The plate that closes a robot's column ties its mast, skin and front panel together, and holds up the lift's belt. From the column's axis, with x forward, the mast's four M6 threads lie at x −68 and 38, y −123 and −97 mm, and two M5 screws that tension the belt hang at x −44.5 and 14.5, y −78 mm, 12 mm in front of the mast's face; at the lift's peak pull of 700 N both strands of the belt pull that hard on its idler, which puts 1,400 N on the two screws together. The skin's inside radius is 154.8 mm, with M3 screws at bearings of ±54 and ±150 degrees; the panel's flanges run from x 85 to 122 mm, with inner faces at y ±93.5 mm and M3 screws at x 112 mm. A 4 mm cap lies on top, its upper face 12 mm above the mast's end, with M4 screws at (−144, 0), (0, 144) and (70, ±75); a cable and two screw heads come down through it at x 104 to 106, within 44 mm of the middle, and a key must reach the belt's idler from above. 100 a year.

Mast and cap leave exactly 8 mm, and an M3 thread in the plate's edge then keeps 2.5 mm of metal on each side. So this is 8 mm 5052 sheet, cut by laser, with no bend; threads and countersinks follow in a jig.

The outline is a disc of 154.6 mm radius, which keeps the skin round with 0.2 mm to spare. In front, a tongue fills the space between the panel's flanges, and an ear on each side reaches forward outside them.

A large window takes out weight and lets the key, the cable and the screw heads through. Its edge lies 10 mm from the centres of the belt's screws. These hang 12 mm in front of the mast, so the plate bends with only 1,400 × 12 = 16,800 N mm; even a strip 120 mm wide has a modulus of 1,280 mm³, which gives 13 MPa.

All screws from above are countersunk, because the cap lies flat on them.

The part in CadQuery (millimetres):

```python
"""Top plate."""

from math import cos, radians, sin, sqrt
import cadquery as cq

COLUMN_R = 156
SKIN_T = 1.2
PANEL_Y = 95
PANEL_T = 1.5
PANEL_BACK = 85
TOP_SCREW_X = 112
RIB_T = 8
RIB_R = COLUMN_R - SKIN_T - 0.2
RIB_INNER = 142
SKIN_SCREW_FRONT, SKIN_SCREW_REAR = 54, 150  # bearings from +x
CAP_X = 122
CAP_SCREWS = [(-144, 0), (0, 144), (70, -75), (70, 75)]
HOOD_SCREW = (104, 40)
MAST_X = -15
MAST_FACE = -90
MAST_D = 40
MAST_PORT = (53, 13)
MAST_Y = MAST_FACE - MAST_D / 2
MAST_PORTS = [(MAST_X + i * MAST_PORT[0], MAST_Y + j * MAST_PORT[1]) for i in (-1, 1) for j in (-1, 1)]
BELT_Y = -78
BRIDGE_GAP = 47
BRIDGE_LEG = 12
PITCH = {2.5: 0.45, 3: 0.5, 4: 0.7, 5: 0.8, 6: 1}
CLEAR = {2.5: 2.9, 3: 3.4, 4: 4.5, 5: 5.5, 6: 6.6}
SUNK_HEAD = 2.24
SUNK_BY = 0.1
UP = (0, 0, 1)
LEFT = (0, 1, 0)
RIGHT = (0, -1, 0)


def polar(r, angle):
    return r * cos(radians(angle)), r * sin(radians(angle))


def facing(point, way):
    """The mouth of a hole or the seat of a screw, with z pointing out of the work."""
    return cq.Location(cq.Plane(origin=point, normal=way))


def on_face(points, z, way=UP):
    return [facing((x, y, z), way) for x, y in points]


def round_about(d, z, angles):
    return [facing((*polar(d / 2, a), z), (*polar(1, a), 0)) for a in angles]


def turned(spots, *outline):
    """The solid of this outline (diameter, z), at each spot."""
    tool = cq.Workplane("XZ").polyline([(d / 2, z) for d, z in outline]).close().revolve(360, (0, 0), (0, 1)).val()
    return cq.Workplane(obj=cq.Compound.makeCompound([tool.moved(spot) for spot in spots]))


def drill(spots, d, depth, above=0.5):
    return turned(spots, (0, above), (d, above), (d, -depth), (0, -depth))


def countersink(spots, d, depth, above=0.5):
    """Clearance hole with a 90 degree seat for ISO 10642."""
    head = SUNK_HEAD * d + 2 * SUNK_BY
    return turned(
        spots, (0, above), (head + 2 * above, above), (CLEAR[d], (CLEAR[d] - head) / 2), (CLEAR[d], -depth), (0, -depth)
    )


def tap(spots, d, engaged):
    """Blind thread for a screw that goes in so far: run-out for the tap, and the drill's point."""
    thread, core = engaged + 1.5 * PITCH[d] + 0.1, d - PITCH[d]
    floor = thread + 1.5 * PITCH[d] + 0.1
    return turned(spots, (0, 0.5), (d, 0.5), (d, -thread), (core, -thread), (core, -floor), (0, -floor - core * 0.18))


FRONT_SCREWS, REAR_SCREWS = (SKIN_SCREW_FRONT, -SKIN_SCREW_FRONT), (SKIN_SCREW_REAR, -SKIN_SCREW_REAR)


def flange_spots(x, y, z):
    return [facing((x, way[1] * y, z), way) for way in (LEFT, RIGHT)]


def end_plate():
    """Fills the skin, with a tongue between the panel's flanges; ears reach forward outside the flanges."""
    ear_x, ear_y = 102, PANEL_Y + 7
    tip_y = sqrt(RIB_R**2 - ear_x**2)
    back, tongue_y = PANEL_BACK - 1, PANEL_Y - PANEL_T
    return (
        cq.Workplane("XY")
        .moveTo(ear_x, tip_y)
        .threePointArc((-RIB_R, 0), (ear_x, -tip_y))
        .lineTo(ear_x, -ear_y)
        .lineTo(back, -ear_y)
        .lineTo(back, -tongue_y)
        .lineTo(CAP_X, -tongue_y)
        .lineTo(CAP_X, tongue_y)
        .lineTo(back, tongue_y)
        .lineTo(back, ear_y)
        .lineTo(ear_x, ear_y)
        .close()
        .extrude(RIB_T)
    )


JACKS = [(MAST_X + side * (BRIDGE_GAP + BRIDGE_LEG) / 2, BELT_Y) for side in (-1, 1)]  # the screws that tension the belt

# a key reaches the idler bridge's screws through the window
WINDOW_R = RIB_INNER - 6
WINDOW_X, WINDOW_Y = 58, BELT_Y + 10
CABLE_X, CABLE_Y = HOOD_SCREW[0] + 9, HOOD_SCREW[1] + 12  # the camera's cable and the hood's screws
CORNER_R = 8
window_start = (-sqrt(WINDOW_R**2 - WINDOW_Y**2), WINDOW_Y)

window = (
    cq.Workplane("XY")
    .moveTo(*window_start)
    .lineTo(WINDOW_X - CORNER_R, WINDOW_Y)
    # the two roundings of this step meet halfway
    .tangentArcPoint((WINDOW_X, WINDOW_Y + CORNER_R), relative=False)
    .tangentArcPoint((WINDOW_X + CORNER_R, -CABLE_Y), relative=False)
    .lineTo(CABLE_X, -CABLE_Y)
    .lineTo(CABLE_X, CABLE_Y)
    .lineTo(WINDOW_X, CABLE_Y)
    .lineTo(WINDOW_X, sqrt(WINDOW_R**2 - WINDOW_X**2))
    .threePointArc(polar(WINDOW_R, 135), window_start)
    .close()
    .extrude(RIB_T)
    .edges("|Z")
    .filter(lambda e: not (0 < e.Center().x < 100 and e.Center().y < 0))
    .fillet(CORNER_R)
)

result = (
    end_plate()
    .cut(window)
    .cut(countersink(on_face(MAST_PORTS, RIB_T), 6, RIB_T))
    .cut(countersink(on_face(JACKS, RIB_T), 5, RIB_T))
    .cut(drill(on_face(CAP_SCREWS, RIB_T), 4, RIB_T))
    .cut(tap(round_about(2 * RIB_R, RIB_T / 2, FRONT_SCREWS + REAR_SCREWS), 3, 6.6))
    .cut(tap(flange_spots(TOP_SCREW_X, PANEL_Y - PANEL_T, RIB_T / 2), 3, 8 - PANEL_T))
)
```
